Two of these hang a 6.2 kg rack unit in a 19 inch rack, one on each side. The unit is 444 mm wide and balances about 160 mm behind the rail.
- Rack: M6 screws, centres 10.55 mm outboard of the unit's side, 38.1 and 6.35 mm above and below mid-height. The flange ends 19.3 mm outboard and may be 88.1 mm high.
- The rack's opening leaves 3 mm beside the unit, screw heads included.
- Unit: M4 threads in its side, 21 and 93 mm behind the front face, 34.5 and 9 mm above mid-height.
- Screws into the unit: M4 × 6 with an undercut 90° flat head, 7.5 mm across and 1.6 mm high.
- One piece must fit left and right.
- 8,000 a year.

Each ear holds 30 N at 160 mm, a moment of 4.9 N·m. Over the 76.2 mm between the outer rack screws that is a 64 N pull at the bottom one, as the weight behind the rail presses the top of the flange against it. With 7.5 mm from the screw to the bend and a strip 11 mm wide, 2 mm steel sees about 66 MPa, well inside what DC01 bears. The same 2 mm fits the 3 mm beside the unit.

The piece is a plain angle, 88 mm high, with a 101 mm leg along the unit. Turned over, it serves the other side, so I repeat the four M4 holes below the middle and leave four empty. All are countersunk, because a raised head would foul the rack.

The rack slots are 10 × 7.6 mm, which gives an M6 screw play sideways. Four smaller slots, 7.5 × 5 mm, sit between them, with 2 mm webs. At 8,000 a year a progressive die makes it.

The model, in OpenSCAD:

```openscad
// Ear. x = 0 lies on the side of the chassis, z = 0 at half its height.

$fn = 96;
eps = 0.01;

WIDTH = 444;
HEIGHT = 88;
HALF = WIDTH / 2;
MIDDLE = HEIGHT / 2;
SINK = [7.5, 5.1];  // countersink and its hole, for M4
RACK_WIDTH = 482.6;
RACK_HOLES = 465.1;
UNIT = 44.45;
EAR_SHEET = 2;
EAR_R = 1;
EAR_LENGTH = 101;
EAR_CORNER = 1.5;
EAR_SLOTS = [[10, 7.6, 15.875], [7.5, 5, 7.575]];  // length, width, offset
EAR_SCREW_Y = [21, 93];
EAR_SCREW_Z = [34.5, 9];  // above the middle; mirrored below, so that one ear serves both sides
SIDES = [-1, 1];

reach = RACK_WIDTH / 2 - HALF;
bend = EAR_R + EAR_SHEET;  // outside radius

function arc(r, from, to, steps = $fn / 4) = [
    for (i = [0 : steps])
        let (a = from + (to - from) * i / steps)
            [bend + r * cos(a), bend + r * sin(a)]
];

module profile() {
    polygon(concat(
        [[0, EAR_LENGTH]],
        arc(bend, 180, 270),
        [[reach, 0], [reach, EAR_SHEET]],
        arc(EAR_R, 270, 180),
        [[EAR_SHEET, EAR_LENGTH]]
    ));
}

// what rounding takes off a corner at the origin, through the sheet
module corner() {
    linear_extrude(EAR_SHEET + 2 * eps, center = true)
        translate([-EAR_CORNER, -EAR_CORNER])
            difference() {
                square(EAR_CORNER + eps);
                circle(EAR_CORNER);
            }
}

module slot(length, width) {
    rotate([90, 0, 0])
        linear_extrude(EAR_SHEET + 2 * eps, center = true)
            hull()
                for (s = SIDES)
                    translate([s * (length - width) / 2, 0])
                        circle(d = width);
}

// countersunk hole along x, its mouth on the inside of the sheet
module screw_hole(mouth, hole) {
    rotate([0, 90, 0]) {
        translate([0, 0, -eps])
            cylinder(h = EAR_SHEET + eps, d = hole);
        translate([0, 0, EAR_SHEET - mouth / 2])
            cylinder(h = mouth / 2 + eps, r1 = 0, r2 = mouth / 2 + eps);
    }
}

difference() {
    linear_extrude(HEIGHT, center = true)
        profile();

    for (m = [0, 1])
        mirror([0, 0, m]) {
            translate([reach, EAR_SHEET / 2, MIDDLE])
                rotate([90, 0, 0])
                    corner();
            translate([EAR_SHEET / 2, EAR_LENGTH, MIDDLE])
                rotate([90, 0, 90])
                    corner();
        }

    for (size = EAR_SLOTS, u = SIDES, s = SIDES)
        translate([RACK_HOLES / 2 - HALF, EAR_SHEET / 2, u * UNIT / 2 + s * size[2]])
            slot(size[0], size[1]);

    for (y = EAR_SCREW_Y, z = EAR_SCREW_Z, s = SIDES)
        translate([0, y, s * z])
            screw_hole(SINK[0], SINK[1]);
}
```
